A pool cleaner is pushed by a water jet of about 2 N, and its owner sets the course by turning the outlet. Design that outlet. Datum: outer face of the body's wall on the jet axis; outward is positive, in mm.

- Wall: 2.5 thick, with a 47.5 hole, in a recess 64 wide. The outlet turns in the hole by hand, 45 degrees each way.
- Behind the wall, a ring 2.5 thick keeps it in: bore 45.7, at -3 to -5.5, with two keys 3.8 wide, opposite each other on a line parallel to the flap's pins, reaching 2 inward.
- The supply duct, 41 in bore, ends at -8.
- The jet must leave bent 20 degrees away from the flap's hinge.
- A flap 45 across shuts the mouth. Its 2 mm pins lie at +31, 22 off the axis. Its ears start 11.3 either side of the middle, and its sealing face is 1.9 behind the pins. At 70 degrees open its ears land 3 behind the pins.
- Chlorinated water; 100,000 a year.

A bent pipe would turn the jet but needs length and a curved core. I keep a straight 40 mm bore and put four louvres in its mouth, 8.5 mm long, 1.2 mm thick and 8 mm apart, set at 20 degrees. Core and cavity meet between them, so they need no slides. Some water can slip straight through the gaps, so the true bend has to be measured.

The piece is moulded in ABS. The part that turns in the wall is about 47 mm across, which leaves it loose enough for sand. Behind it a 45.6 mm spigot takes the ring, with a 0.4 mm bead to snap it over and two slots for its keys. The core that hollows the collar surrounds that bead, so no slide reaches it and it has to strip. With a nearly square side toward the ring, 0.1 mm long for 0.4 mm of height, it would shear. That side therefore slopes over 0.7 mm, about 30 degrees to the axis, and the bore's core draws out first, so that the spigot can give 0.4 mm inward as it strips. The slope still holds the ring, which has 0.35 mm a side to climb before it comes off.

The grip is a 62 mm collar with eight broad ribs, hollow behind, which leaves 1 mm to the recess. Two lugs, 8 to 11 mm off the middle, carry the flap's pins in 2.25 mm holes. The mouth's rim stands 1 mm proud of the collar, so the flap closes on a narrow ring.

The part in FreeCAD (millimetres):

```python
"""Nozzle. z = 0 is the back of the collar, 0.5 outside the brief's datum; z points outward, y toward the flap's hinge.
NOZZLE_X and RING_X are measured from the middle of the cleaner; on that scale the datum is 168."""

import math
import FreeCAD as App
import Part
from FreeCAD import Vector

WALL = 2.5
DRAFT = 1
FINE = 0.5  # draft of ribs, bores and deep walls
PLAY = 0.25  # running play of moulded pieces
BORE_R = 20
JOURNAL_R = 23.5
NOZZLE_X, NOZZLE_L, NOZZLE_R, NOZZLE_RIBS, MOUTH = 168.5, 27.5, 31, 8, 1
JET_BEND, LOUVRES, LOUVRE_L, LOUVRE_T = 20, (14, 6, -2, -10), 8.5, 1.2
SPIGOT_R = 22.8
SPIGOT_L = 8
RING_X = 162.5
HINGE_UP = 22
HINGE_OUT = 3
HINGE_D = 2
LUG_Y = (8, 11)


def lean(height, draft=DRAFT):
    return height * math.tan(math.radians(draft))


def post(at, d, z0, z1, draft=FINE):
    """A boss or core pin, d across at z0, that thins toward z1."""
    high = z1 - z0
    return Part.makeCone(d / 2, d / 2 - lean(high, draft), high, Vector(*at, z0))


def block(x0, x1, y0, y1, z0, z1, draft=FINE):
    """A wall, rib or pocket of that size at z0, that thins toward z1."""
    def outline(z, inset):
        a, b, c, d = x0 + inset, x1 - inset, y0 + inset, y1 - inset
        return Part.makePolygon([Vector(a, c, z), Vector(b, c, z), Vector(b, d, z), Vector(a, d, z), Vector(a, c, z)])

    return Part.makeLoft([outline(z0, 0), outline(z1, lean(abs(z1 - z0), draft))], True, True)


def turned(*outline):
    """A ring or pin from its (radius, z) outline."""
    points = [Vector(r, 0, z) for r, z in outline]
    face = Part.Face(Part.makePolygon(points + points[:1]))
    return face.revolve(Vector(0, 0, 0), Vector(0, 0, 1), 360)


def prism(half, *outline):
    """A (y, z) outline, extruded by half to each side of x = 0."""
    points = [Vector(-half, y, z) for y, z in outline]
    return Part.Face(Part.makePolygon(points + points[:1])).extrude(Vector(2 * half, 0, 0))


HINGE_AT = (0, HINGE_UP, NOZZLE_L + HINGE_OUT)
LOUVRE_W = LOUVRE_T / math.cos(math.radians(JET_BEND))  # measured across the bore


def louvre_corners(y):
    """A louvre's highest corner, where the water meets it, and its lowest, as (y, z)."""
    reach = (lean(LOUVRE_L, JET_BEND) + LOUVRE_W) / 2
    return (y + reach, NOZZLE_L - LOUVRE_L), (y - reach, NOZZLE_L)


def louvres():
    bore = Part.makeCylinder(BORE_R + 1, 2 * NOZZLE_L)
    blades = []
    for (y0, z0), (y1, z1) in map(louvre_corners, LOUVRES):
        blade = prism(BORE_R + 2, (y0 - LOUVRE_W, z0), (y0 - LOUVRE_W / 2, z0 - 0.5), (y0, z0),
                      (y1 + LOUVRE_W, z1), (y1 + LOUVRE_W / 2, z1 + 0.5), (y1, z1))
        blades.append(blade.common(bore))
    return blades


def over_louvres():
    """All that lies ahead of the louvres, where the bore's draft turns round."""
    saw = [corner for y in LOUVRES for corner in louvre_corners(y)]
    return prism(NOZZLE_R, (-NOZZLE_R, 2 * NOZZLE_L), (-NOZZLE_R, saw[-1][1]), *saw[::-1],
                 (NOZZLE_R, saw[0][1]), (NOZZLE_R, 2 * NOZZLE_L))


def hinge_lug(x):
    y, z = HINGE_AT[1:]
    low = NOZZLE_L - 0.5
    thick = LUG_Y[1] - LUG_Y[0]
    a, b = Vector(x, y - 2.5, z), Vector(x, y - 2.7, low)
    c, d = Vector(x, y + 2.7, low), Vector(x, y + 2.5, z)
    edges = [Part.LineSegment(a, b).toShape(), Part.LineSegment(b, c).toShape(), Part.LineSegment(c, d).toShape(),
             Part.Arc(d, Vector(x, y, z + 2.5), a).toShape()]
    lug = Part.Face(Part.Wire(edges)).extrude(Vector(thick, 0, 0))
    return lug.common(block(x, x + thick, 0, NOZZLE_R, low, z + 3, draft=DRAFT))


front, tip, shoulder = NOZZLE_L, NOZZLE_L + MOUTH, RING_X + WALL - NOZZLE_X
bead = shoulder - WALL - 0.2

nozzle = post((0, 0), 2 * NOZZLE_R - 2.4, 0, front)
rib_w = math.pi * NOZZLE_R / NOZZLE_RIBS
rib = block(NOZZLE_R - 2.5, NOZZLE_R + 0.5, -rib_w / 2, rib_w / 2, 0, front)  # broad flat grip ribs
nozzle = nozzle.multiFuse([rib.rotated(Vector(0, 0, 0), Vector(0, 0, 1), 11 + i * 360 / NOZZLE_RIBS)
                           for i in range(NOZZLE_RIBS)]).removeSplitter()
nozzle = nozzle.common(turned((0, 0), (NOZZLE_R, 0), (NOZZLE_R - 0.3, front - 2), (NOZZLE_R - 2, front), (0, front)))
nozzle = nozzle.cut(turned((0, -1), (NOZZLE_R - 3, -1), (NOZZLE_R - 3.3, front - WALL), (0, front - WALL)))
nozzle = nozzle.fuse(turned(
    (0, tip), (BORE_R + 2, tip), (BORE_R + 2.2, front - 1), (JOURNAL_R + 0.25, front - 1), (JOURNAL_R - 0.05, shoulder),
    (SPIGOT_R, shoulder), (SPIGOT_R, bead), (SPIGOT_R + 0.4, bead - 0.7), (SPIGOT_R - 0.4, -SPIGOT_L), (0, -SPIGOT_L),
)).removeSplitter()  # both flanks of the bead slope, so that it strips once the bore's core is out
nozzle = nozzle.cut(turned((0, tip + 1), (BORE_R, tip + 1), (BORE_R + 0.5, 0.6 - SPIGOT_L), (BORE_R + 1.1, -SPIGOT_L), (0, -SPIGOT_L)))
nozzle = nozzle.cut(post((0, 0), 2 * BORE_R + 0.5, front - LOUVRE_L - 1, tip + 1, -FINE).common(over_louvres()))
nozzle = nozzle.multiFuse(louvres()).removeSplitter()
nozzle = nozzle.cut(block(-SPIGOT_R - 2, SPIGOT_R + 2, -2, 2, shoulder, -SPIGOT_L - 1, draft=-DRAFT))  # slots for the keys of the ring behind the wall
nozzle = nozzle.multiFuse([hinge_lug(x) for x in (LUG_Y[0], -LUG_Y[1])]).removeSplitter()  # hinge lugs
pin_l = 2 * LUG_Y[1] + 2
nozzle = nozzle.cut(Part.makeCylinder((HINGE_D + PLAY) / 2, pin_l, Vector(*HINGE_AT) - Vector(pin_l / 2, 0, 0), Vector(1, 0, 0)))

result = nozzle.removeSplitter()
Part.show(result)
```
